- One of two ribs that stiffen the corner of an L-shaped arm on a welding positioner.
- They stand on a beam's top and against the front of an upright plate, 442 wide and 50 thick, centred 203 to each side of its middle.
- Load: 38 kN m bends the upright forward, the same at every height up to a hub. The hub's centre is 563 above the beam's top.
- Hoses and leads run down between the ribs and need 70 of depth.
- A removable 3 mm sheet closes the front, against spatter.
- Below the sheet, a 10 mm brace is welded on the ribs' sloping edges, from 249 in front of the upright at the beam to 144 at 75 above it. It runs on between the ribs to the upright, with a window for the hoses and leads.
- Work swings past 300 in front of the upright.
- 60 a year.

The ribs add depth to the upright where it bends. Each is 107 deep for most of its height, which clears the hoses, and widens to 249 at the beam to lead the load round the corner. It tapers off 668 above the beam, past the hub's centre.

The thickness comes from the front edge. With two 30 mm ribs the section there is 362 cm³, so the edge bears 38 / 0.362 = 105 MPa. At 15 mm it would be 186.

The cover's screws need two M6 threads in that same edge, and a hole there roughly triples the stress. I estimate about 340 MPa at the lower one, close to yield. That is the weak spot, and it should be checked with a strain gauge.

The rib is plasma-cut from S355 plate. The threads are tapped after welding, so that they line up with the sheet.

The part in CadQuery (millimetres):

```python
"""Arm cheek: one of the two ribs, drawn on its side. x runs back toward the upright, y up and z across.

The origin is where the beam's top meets the upright's front. The constants' y and z are the machine's, in which that corner lies at y = -439, z = 282."""

import math
import cadquery as cq

HUB_FACE_Y = -390
G14, G34 = 13.157, 26.441  # G 1/4 and G 3/4 ports, ISO 228
PITCH = {4: 0.7, 5: 0.8, 6: 1, 8: 1.25, 10: 1.5, 12: 1.75, 16: 2, 20: 2.5, 24: 3, G14: 1.337, G34: 1.814}
TAP_DRILL = {4: 3.3, 5: 4.2, 6: 5, 8: 6.8, 10: 8.5, 12: 10.2, 16: 14, 20: 17.5, G14: 11.8}
POINT = 0.3  # height of a drill's point over its diameter
HUB_D = 320
ARM_Z = 202
SKIN_T = 10
CORE_H = 60
ARM_TOP = ARM_Z + 2 * SKIN_T + CORE_H
UPRIGHT_T = 50
SPOT_FACE = (HUB_D + 2, 1)
ROOT_Y = HUB_FACE_Y + SPOT_FACE[1] - UPRIGHT_T
COVER_T = 3
COVER_SCREW_Z = (462, 790)
COVER_THREAD = 16
COVER_PATH = [(-441.5, 949), (-547.5, 825), (-547.5, 432), (-584, 372)]  # y, z of the sheet's middle
ARM_CHEEK_T = 30
KNEE_TOE = -688
KNEE_DROP = 14


def beside(path, distance):
    """The path moved to its left, with mitred corners."""
    up = cq.Vector(0, 0, 1)
    normals = [up.cross(cq.Vector(*b) - cq.Vector(*a)).normalized() for a, b in zip(path, path[1:])]
    pairs = zip(normals[:1] + normals, normals + normals[-1:])
    return [(cq.Vector(*p) + (m + n) * (distance / (1 + m.dot(n)))).toTuple()[:2] for p, (m, n) in zip(path, pairs)]


def core_depth(d, thread):
    return math.ceil(thread + 3 * PITCH[d])


def tapped(d, thread):
    """A blind tapped hole along +x from x = 0, with its drill's point."""
    drill, depth = TAP_DRILL[d], core_depth(d, thread)
    return (
        cq.Workplane("XY")
        .polyline([
            (0, 0),
            (0, d / 2),
            (thread, d / 2),
            (thread, drill / 2),
            (depth, drill / 2),
            (depth + POINT * drill, 0),
        ])
        .close()
        .revolve(360, (0, 0, 0), (1, 0, 0))
    )


def on_arm(y, z):
    return y - ROOT_Y, z - ARM_TOP


COVER_UNDER = beside(COVER_PATH, COVER_T / 2)
COVER_Y = COVER_UNDER[1][0]
CHEEK_HOLES = [(*on_arm(COVER_Y, z), ARM_CHEEK_T / 2) for z in COVER_SCREW_Z]

(y0, z0), (y1, z1) = COVER_UNDER[:2]
peak = (ROOT_Y, z0 + (ROOT_Y - y0) * (z1 - z0) / (y1 - y0))
knee = (COVER_UNDER[-1][0], COVER_UNDER[-1][1] - KNEE_DROP)
corners = [(ROOT_Y, ARM_TOP), peak, *COVER_UNDER[1:], knee, (KNEE_TOE, ARM_TOP)]

cheek = (
    cq.Workplane("XY")
    .polyline([on_arm(*p) for p in corners])
    .close()
    .extrude(ARM_CHEEK_T)
    .edges("|Z")
    .filter(lambda e: abs(e.Center().x - (COVER_Y - ROOT_Y)) < 0.01)
    .fillet(2 * COVER_T)
)
for p in CHEEK_HOLES:
    cheek = cheek.cut(tapped(6, COVER_THREAD).translate(p))

result = cheek
```
